- Keeps a strapped-on battery from sliding on the roof of a small quadcopter.
- It lies on a flat plate. Datum: craft centre, x left, y aft. The plate reaches at least 13.8 mm to each side from y 0 to 60.
- Keep clear of the battery leads' opening, whose rear edges run from (±1.5, 0.4) to (±9.3, 8.6).
- Keep clear of two side openings with corners at (±2.5, 33.3), (±6.6, 27.7), (±10, 31.2), (±6.6, 40.5), (±9.2, 48.4), (±7.6, 55.4) and (±2.5, 49.2).
- Keep clear of the 6.7 mm screw heads at (±11.5, 62).
- Two openings on the centreline, between y 6.6 and 28, may be partly covered.
- The 150 g pack presses down with 7 to 8 N at full thrust.
- Used outdoors, in sun and wet.
- 1,500 a year.

The pad needs grip and weather resistance, and hardly any strength. EPDM rubber stands sun and water. I use 1 mm self-adhesive sheet, so it needs no fasteners that could press into the battery.

A steel-rule die cuts the whole outline in one stroke. The die is cheap, and it allows the pad to follow the plate's openings closely.

The front is a V that stays behind the leads' opening. From there the pad widens to about 27 mm near y 31, where it supports the pack across its width. The rear is split into three legs: a 3.8 mm strip on the centreline and one leg on each side, round the side openings. A steel-rule die holds rubber sheet to about ±0.25 mm and sticking it down by hand adds about as much, 0.5 mm together. The pad therefore clears these openings by at least 0.55 mm. With a gap of only 0.15 to 0.2 mm, the rubber could hang over their edges by up to 0.35 mm. The radii at the middle leg's end are 1.6 mm, as two of 2 mm don't fit in its width. The middle leg ends at y 55.8, ahead of the screw heads. A waisted hole on the centreline lies over the two middle openings.

CAD program (OpenSCAD, mm):

```openscad
// Battery pad.

$fn = 96;

PAD_T = 1;
PAD = [[1.2, 1.6, 1], [6.6, 7, 3], [10.2, 11.9, 3], [9.2, 20.5, 6], [13.6, 31.2, 2], [10.8, 38, 8], [12.1, 47.6, 1.5], [9.6, 47.6, 0.6], [7.2, 40.5, 9], [10.7, 31.1, 1.5], [6.5, 26.8, 1.1], [1.9, 33.1, 2], [1.9, 55.8, 1.6]];  // at least 0.55 from the side openings, for the play of die and hand
PAD_OPENING = [[0.8, 6.2, 0.8], [5.8, 12.6, 1.5], [4.2, 16.8, 4], [5.8, 21.4, 1.5], [0.8, 28.4, 0.8]];

// A closed outline from its half on +x.
function both_sides(half) = concat(
    half,
    [for (k = [len(half) - 1 : -1 : 0]) [-half[k][0], half[k][1], half[k][2]]]
);

function spot(corner) = [corner[0], corner[1]];
function unit(v) = v / norm(v);

// The points of the arc that rounds a corner between its two neighbours.
function bend(before, corner, after) =
    let (
        into = unit(spot(corner) - spot(before)),
        out = unit(spot(after) - spot(corner)),
        turn = atan2(cross(into, out), into * out),
        side = sign(turn),
        radius = corner[2],
        leg = radius * tan(abs(turn) / 2),
        centre = spot(corner) - into * leg + side * radius * [-into[1], into[0]],
        start = atan2(into[1], into[0]) - 90 * side,
        steps = max(2, ceil(abs(turn) * $fn / 360))
    )
    [for (i = [0 : steps])
        let (a = start + turn * i / steps)
        centre + radius * [cos(a), sin(a)]];

// A face through the corners, each rounded by its radius.
module outline(corners) {
    n = len(corners);
    polygon([
        for (k = [0 : n - 1])
            each bend(corners[(k + n - 1) % n], corners[k], corners[(k + 1) % n])
    ]);
}

module pad() {
    linear_extrude(PAD_T)
        difference() {
            outline(both_sides(PAD));
            outline(both_sides(PAD_OPENING));
        }
}

pad();
```
